Drive for a small vertical slide in a laboratory instrument; 600 a year.

- Datum: the flange face of a 35 mm stepper motor. Its shaft is 5 mm across and 20 long, with a flat 0.5 deep from 4 mm on.
- The slide's steel rack has module 0.5 and a 20° pressure angle. It lies from 16 to 22 mm off the datum, with its pitch line 6.25 from the shaft's axis.
- A plate that moves with the rack passes at 22 mm.
- A coil spring, 8 mm outside, turns with the shaft and presses with 10 N on the gear's near end, which must stand at 8.4 mm.
- Peak force at the rack: 17 N, in both directions, up to 200 mm/s.
- Dry, clean room air.

A pitch radius of 6.25 at module 0.5 makes 25 teeth. Brass C360 turns and hobs easily and runs well against a steel rack without grease. The blank is turned and reamed in one chucking and hobbed on its bore, so the teeth run true to the shaft.

The teeth are 6 mm wide and end at 21.4, 0.6 short of the passing plate; 5.4 mm of them are in mesh. The root stress is about 17 / (5.4 x 0.5 x 0.34) = 19 MPa, low for brass. The teeth are thinned by 0.05 for backlash.

A hub 7 mm long reaches back to 8.4 and gives the spring a flat seat. At 11 mm diameter it stays under the tooth roots at 11.25, so the hob runs out freely. An M3 set screw in the middle of the hub bears on the shaft's flat.

The model, in FreeCAD:

```python
"""Pinion. Involute teeth on z = 0, a tooth on +x; the hub lies under them.

z = 0 is 15.4 off the motor's flange face, and z points away from the motor.
"""

import math
import FreeCAD as App
import Part
from FreeCAD import Vector

NEMA14 = (35, 26, 22, 5, 20)
MODULE, PINION_TEETH, PINION_W, PINION_HUB, BACKLASH = 0.5, 25, 6, (11, 7), 0.05
PINION_R = MODULE * PINION_TEETH / 2
X = Vector(1, 0, 0)
Z = Vector(0, 0, 1)


def tan(degrees):
    return math.tan(math.radians(degrees))


def polar(r, degrees):
    return Vector(r * math.cos(math.radians(degrees)), r * math.sin(math.radians(degrees)), 0)


def rod(start, way, d, length):
    return Part.makeCylinder(d / 2, length, Vector(*start), way)


base, tip, root = PINION_R * math.cos(math.radians(20)), PINION_R + MODULE, PINION_R - 1.25 * MODULE

def half_angle(r):
    roll = math.acos(base / max(r, base))
    return math.degrees((math.pi * MODULE / 2 - BACKLASH) / (2 * PINION_R) + tan(20) - math.radians(20) - math.tan(roll) + roll)

pitch = 360 / PINION_TEETH
edges = []
for i in range(PINION_TEETH):
    a = i * pitch
    low, high = [[polar(r, a + s * half_angle(r)) for r in (root, base, PINION_R, tip)] for s in (-1, 1)]
    edges += [
        Part.LineSegment(low[0], low[1]).toShape(),
        Part.Arc(low[1], low[2], low[3]).toShape(),
        Part.LineSegment(low[3], high[3]).toShape(),
        Part.Arc(high[3], high[2], high[1]).toShape(),
        Part.LineSegment(high[1], high[0]).toShape(),
        Part.Arc(high[0], polar(root, a + pitch / 2), polar(root, a + pitch - half_angle(root))).toShape(),
    ]

pinion = Part.Face(Part.Wire(edges)).extrude(Z * PINION_W)
pinion = pinion.fuse(rod((0, 0, 0), -Z, *PINION_HUB)).removeSplitter()
pinion = pinion.cut(rod((0, 0, PINION_W), -Z, NEMA14[3], PINION_W + PINION_HUB[1]))
pinion = pinion.cut(rod((0, 0, -PINION_HUB[1] / 2), X, 3, PINION_HUB[0]))

result = pinion
Part.show(result)
```
